A robot thumb's base segment presses objects against the fingers, and its aluminium housing needs a soft face there.

Datum: the root pivot, x along its pin, y to the back, z along the thumb. Two housing halves meet at x = 0. Together they are 24 mm wide, with edges rounded to 4.8 mm, and their gripping face lies near y −18, leaning back to −15.3 at the recess's upper end. A recess 0.4 mm deep wraps that face and both flanks back to y −8.1. It runs from z 13.2 to 54.5 at its back edge and to about 57 at the face. The housing's skin is issued as shared geometry.

At the motor's current limit the thumb can press with about 90 N at mid-length. The pad must come off when the halves are parted for repair; this hand's pads are held by peelable adhesive film. We need 3,000 a year, for dry labs.

One pad across both halves gives an unbroken gripping face and hides the joint between them. It is pressed in silicone over a core of the housing's own shape, so it needs no stretching to lie flat round the rounded edges. Silicone is also soft enough to pull off that core, and to peel off the housing when the halves have to be parted.

The pad is 1.05 mm thick. It starts 0.05 mm above the recess's floor, which leaves room for the bond, and ends 0.7 mm above the housing. At 90 N, spread over a face some 44 mm long, the pressure is low.

Grooves 0.35 mm deep break up the surface at a pitch of 1.6 mm. They run straight across the face and slant by 28 degrees on the flanks. They stop short of the outline, so a rim of full height runs round the pad.

CAD program (build123d, mm):

```python
"""Housing pad."""

import math
from functools import cache
from build123d import *

BOND = 0.05                             # glue line under a pad
DRAFT = 1.5
RECESS = 0.4
HOUSING = [(-18.4, 7.6, 8), (0.6, -9.8, 10), (15.6, 1.8, 14), (17.9, 42, 200), (16.5, 72.5, 12), (10.2, 84.5, 6), (-13.6, 72, 6), (-18, 33, 200)]
HOUSING_HALF = 12
HOUSING_EDGE = 4.8
HOUSING_PAD, HOUSING_RIB = [(-22, 13.2), (-8.1, 13.2, 4), (-8.1, 54.5, 4), (-22, 59)], (1.6, 0.6, 62)


def outline(*corners):
    """A sketch through corners (u, v), or (u, v, radius) where they are rounded."""
    stops = []
    for before, corner, after in zip(corners[-1:] + corners[:-1], corners, corners[1:] + corners[:1]):
        p = Vector(corner[:2])
        if len(corner) == 2:
            stops.append((p,))
            continue
        a, b = (Vector(before[:2]) - p).normalized(), (Vector(after[:2]) - p).normalized()
        half, r = math.acos(a.dot(b)) / 2, corner[2]
        stops.append((p + a * (r / math.tan(half)), p + (a + b).normalized() * (r / math.sin(half) - r), p + b * (r / math.tan(half))))
    return chained(stops)


def chained(stops):
    """A sketch of corners and three-point arcs, with lines between them."""
    with BuildSketch() as sketch:
        with BuildLine():
            for stop, following in zip(stops, stops[1:] + stops[:1]):
                if len(stop) == 3:
                    ThreePointArc(*stop)
                if (stop[-1] - following[0]).length > 1e-6:
                    Line(stop[-1], following[0])
        make_face()
    return sketch.sketch


def along_x(sketch, x0, x1, mode=Mode.ADD):
    """Extrudes a sketch drawn in (y, z)."""
    return extrude(Plane.YZ.offset(x0) * sketch, x1 - x0, dir=(1, 0, 0), mode=mode)


def swung(point, about, degrees):
    """A point of a plane, turned about another."""
    (u, v), a = (point[0] - about[0], point[1] - about[1]), math.radians(degrees)
    return about[0] + u * math.cos(a) - v * math.sin(a), about[1] + u * math.sin(a) + v * math.cos(a)


def heading(a, b):
    return math.degrees(math.atan2(b[1] - a[1], b[0] - a[0]))


def toward(a, b, distance):
    return swung((a[0] + distance, a[1]), a, heading(a, b))


def steps(first, last, pitch):
    return [first + k * pitch for k in range(int((last - first) / pitch + 1e-6) + 1)]


def inset(points, distance):
    """Points of a closed curve, moved inward; they are listed anticlockwise."""
    return [swung(toward(p, (p[0] + b[0] - a[0], p[1] + b[1] - a[1]), distance), p, 90) for a, p, b in zip(points[-1:] + points[:-1], points, points[1:] + points[:1])]


@cache
def housing_skin(proud=0.0):
    """The half of the thumb housing's outer body at x > 0, or the body so far outside it (inside, if negative)."""
    with BuildPart() as part:
        with BuildSketch(Plane.YZ):
            add(outline(*HOUSING))
            offset(amount=proud)
        extrude(amount=HOUSING_HALF + proud, dir=(1, 0, 0), taper=DRAFT)
        fillet(part.faces().sort_by(Axis.X)[-1].edges(), HOUSING_EDGE + proud)
    return part.part


pitch, groove, slant = HOUSING_RIB
rise = 20 * math.tan(math.radians(90 - slant))
blades = Sketch([outline((-25, z), (-5, z + rise), (-5, z + rise + groove), (-25, z + groove)).face() for z in steps(6, 54, pitch)])
corners = [corner[:2] for corner in HOUSING_PAD]
with BuildPart() as part:
    add(housing_skin(0.7))
    along_x(blades & outline(*[(*p, *c[2:]) for p, c in zip(inset(corners, 1.2), HOUSING_PAD)]), -1, 14, Mode.SUBTRACT)
    add(housing_skin(0.35))
    along_x(outline(*[(*p, *c[2:]) for p, c in zip(inset(corners, 0.2), HOUSING_PAD)]), -1, 14, Mode.INTERSECT)
    add(housing_skin(BOND - RECESS), mode=Mode.SUBTRACT)
    mirror(about=Plane.YZ)

result = part.part
```
